A battery's control board switches 50 A steadily and 100 A for five minutes, and this part brings that current from a bolted copper bar into the board. The bar's end is 25 mm wide and 2 mm thick, lies parallel to the board with its near face 12 mm off it, and is clamped by an M6 bolt square to the board, tightened to 6 N m. About that bolt's axis the 1.6 mm board has six plated holes of 3.9 mm, in two lines 24 mm apart with three holes each at 6 mm pitch; the module sits indoors at up to 45 °C without a fan, and takes three of these, one of which carries only 10 A; that makes 12,000 a year.

Tightening torque is what could tear a terminal off its board. Because the bolt stands square to the board, the 6 N m act in the board's own plane and spread over six pins about 13 mm from the axis: 6,000 / (6 x 13) = 77 N each.

The shape is a saddle of 2 mm copper, 26 x 20 mm, whose two legs end in the pins. Each pin is 2 x 3 mm, so 100 A flow through 36 mm² at 2.8 A/mm². The pins are 4 mm long and stand 2.4 mm out of the board for the solder; their rounded tips lead them into the holes.

An 8.7 mm hole takes an M6 clinch nut from inside, so nobody has to hold a nut behind the bar. 

At 12,000 a year, a progressive die pierces, trims and folds the part. Tin plating suits both the solder and the bolted face.

The part in build123d (millimetres):

```python
"""Board terminal. A copper saddle on six solder pins; z = 0 is the face that the bar lies on.

Its bolt stands square to the board, which takes the torque in its own plane."""

from build123d import *

PUNCH_R = 1  # rounds the pins' tips
CLINCH = {4: (5.4, 7.9, 2), 5: (6.4, 8.7, 2), 6: (8.7, 11, 4)}  # shank, body, height
BAR_T = 2
BAR_R = 2
TERMINAL_W, TERMINAL_L, TERMINAL_H = 26, 20, 12
TERMINAL_PIN = (3, 4)
TERMINAL_PIN_PITCH = 6
SIDES = (-1, 1)
TERMINAL_PINS = [(s * (TERMINAL_W - BAR_T) / 2, k * TERMINAL_PIN_PITCH) for s in SIDES for k in (-1, 0, 1)]


def bent_section(plane, points, thickness, radius):
    """The section of a sheet whose middle line runs through the points."""
    line = [Vector(point) for point in points]
    ways = [(b - a).normalized() for a, b in zip(line, line[1:])]
    left, right = [], []
    for point, before, after in zip(line, ways[:1] + ways, ways + ways[-1:]):
        mitre = Vector(0, 0, thickness / 2).cross(before + after) / (1 + before.dot(after))
        left.append((point + mitre, before.cross(after).Z))
        right.insert(0, (point - mitre, after.cross(before).Z))
    with BuildSketch(plane) as section:
        Polygon(*[corner for corner, _ in reversed(left + right)], align=None)
        for corner, inward in left[1:-1] + right[1:-1]:
            fillet(section.vertices().sort_by_distance(corner)[0], radius if inward > 0 else radius + thickness)
    return section.sketch


side, half = (TERMINAL_W - BAR_T) / 2, BAR_T / 2
with BuildPart() as terminal:
    line = [(-side, -TERMINAL_H), (-side, -half), (side, -half), (side, -TERMINAL_H)]
    extrude(bent_section(Plane.XZ, line, BAR_T, BAR_R), TERMINAL_L / 2, both=True)
    with BuildSketch(Plane.XY.offset(-TERMINAL_H)):
        with Locations(*TERMINAL_PINS):
            Rectangle(BAR_T, TERMINAL_PIN[0])
    extrude(amount=-TERMINAL_PIN[1])
    fillet(terminal.edges().filter_by(Axis.X).group_by(Axis.Z)[0], PUNCH_R)  # leads the pins into their holes
    Hole(CLINCH[6][0] / 2)

result = terminal.part
```
